Needed: 600 a year, two per subwoofer cabinet, as its left and right outer walls. Datum: the middle of the panel, x rearward, y up.

Top and bottom panels lie 440 apart and are 604 deep, with corners rounded to 10; the side stands between them, flush with their ends. Each shares two pins 6 across with it, at x = ±255, 9 in from the outer face and reaching 18 into the side.

On the inner face, three panels butt with pins 6 across, 12 proud: the driver panel at (-256, ±150), the back at (293, ±150), and a level brace at (76, 0) and (236, 0).

The side may have to carry a whole stack of 1,000 N, plus about 130 N of driver thrust, fore and aft. Air inside pushes at up to 6 kPa and must not leak. The outside is seen, knocked and splashed.

Birch plywood, 18 thick, stands the knocks; the varnish that the cabinet gets after gluing keeps out the splashes. The panel measures 604 x 440. Under the full 1,000 N its edge carries 1,000/(604 x 18) = 0.09 N/mm², so strength does not set the thickness; the pins do. The face holes are 13 deep, for 12 of pin and 1 of glue room, and still leave 5 of wood, or 3.6 at the back's pins, where the rounding of the rear edge cuts in, so none leaks or shows. The edge holes are 19 deep, in the middle of the thickness.

All holes lie evenly about mid-height. Turned over about the front-to-rear axis, a left side is therefore a right side, and one program makes both.

The router drills the inner face and cuts the outline. The panel is then turned over, and the outer front and rear edges are rounded to 10, in line with the corners above and below. The edge holes follow in a boring jig.

The model, in CadQuery:

```python
"""Side. The outer face looks along +z, the front edge along -x."""

import cadquery as cq

PLY = 18  # as gauged for each batch (17.1 to 18.1): the panel and its program follow, the cabinet's outside stays
DEPTH = 604
HEIGHT = 476
EDGE_R = 10  # all other edges are drawn square, and are eased by sanding
INNER_H = HEIGHT - 2 * PLY
BAFFLE_SETBACK = 37
BRACE_DEPTH = 256
BAFFLE_Y = -DEPTH / 2 + BAFFLE_SETBACK + PLY / 2
BACK_Y = (DEPTH - PLY) / 2
BRACE_Y = DEPTH / 2 - PLY - BRACE_DEPTH / 2
DOWEL_D = 6
DOWEL_L = 30
DOWEL_IN_FACE = 12
GLUE_ROOM = 1
FACE_HOLE_DEPTH = DOWEL_IN_FACE + GLUE_ROOM
EDGE_HOLE_DEPTH = DOWEL_L - DOWEL_IN_FACE + GLUE_ROOM
ALONG_SIDE = (-255, 255)
ALONG_BRACE_END = (-80, 80)
ALONG_UPRIGHT = (-150, 150)


def on_face(points, way):
    """Mouths of holes in a panel's upper (1) or lower (-1) face."""
    return [cq.Plane((x, y, way * PLY / 2), (1, 0, 0), (0, 0, way)) for x, y in points]


def on_y_edges(size, places, ways=(-1, 1)):
    """Mouths of holes in the edges that look along y."""
    return [cq.Plane((x, way * size / 2, 0), (1, 0, 0), (0, way, 0)) for way in ways for x in places]


SIDE_FACE = on_face([(x, y) for x in (BAFFLE_Y, BACK_Y) for y in ALONG_UPRIGHT]
                    + [(BRACE_Y + x, 0) for x in ALONG_BRACE_END], -1)
SIDE_EDGE = on_y_edges(INNER_H, ALONG_SIDE)

side = (
    cq.Workplane("XY")
    .box(DEPTH, INNER_H, PLY)
    .faces(">Z").edges("|Y").fillet(EDGE_R)
)
for mouth in SIDE_FACE:
    side = side.copyWorkplane(cq.Workplane(mouth)).hole(DOWEL_D, FACE_HOLE_DEPTH)
for mouth in SIDE_EDGE:
    side = side.copyWorkplane(cq.Workplane(mouth)).hole(DOWEL_D, EDGE_HOLE_DEPTH)

result = side
```
